Two plates of a small quadcopter's body are held 20 mm apart, face to face, by eight of these posts, so 24,000 are used a year. An M2 screw enters each end by 4.5 mm and is tightened to 0.3 N·m; at four of the posts a propeller tip passes 4.5 mm from the post's axis. Every gram counts, and the craft flies outdoors and crashes often.

The post must keep its length, hold small threads and stay clear of the propeller. It is turned from 6061-T6 bar, tapped at both ends and anodised against weather. In aluminium it weighs about 0.4 g; steel would make it 1.2 g.

At 3.5 mm across it leaves 2.75 mm to the blade tip. The screw's pull is about 0.3 / (0.2 x 0.002) = 750 N. Round the thread 6.5 mm² of metal is left, so the stress there is 116 MPa. It is highest at the end faces: between the chamfer, which leaves them 3.1 mm across, and the plate's 2.2 mm hole only 3.75 mm² bears, at 200 MPa. That is still under the alloy's yield of some 275 MPa.

The thread is 5.5 mm deep, so a screw that enters 4.5 mm never bottoms. The drill goes to 6.7 mm to give the tap room. Both ends are alike, so the post can't be fitted wrong way up. Their edges have 0.2 mm chamfers.

The model, in FreeCAD:

```python
"""Standoff."""

import FreeCAD as App
import Part
from FreeCAD import Vector

POST_L = 20
POST_D = 3.5
M2 = 2
M2_CORE = 1.6
POST_THREAD, POST_DRILL, POST_EDGE = 5.5, 6.7, 0.2
UP = Vector(0, 0, 1)
DOWN = Vector(0, 0, -1)
length = POST_L

post = Part.makeCylinder(POST_D / 2, length)
post = post.makeChamfer(POST_EDGE, [e for e in post.Edges if isinstance(e.Curve, Part.Circle)])

holes = []
for base, direction in ((Vector(0, 0, 0), UP), (Vector(0, 0, length), DOWN)):
    holes.append(Part.makeCylinder(M2 / 2, POST_THREAD, base, direction))
    holes.append(Part.makeCylinder(M2_CORE / 2, POST_DRILL, base, direction))

for hole in holes:
    post = post.cut(hole)

result = post.removeSplitter()
Part.show(result)
```
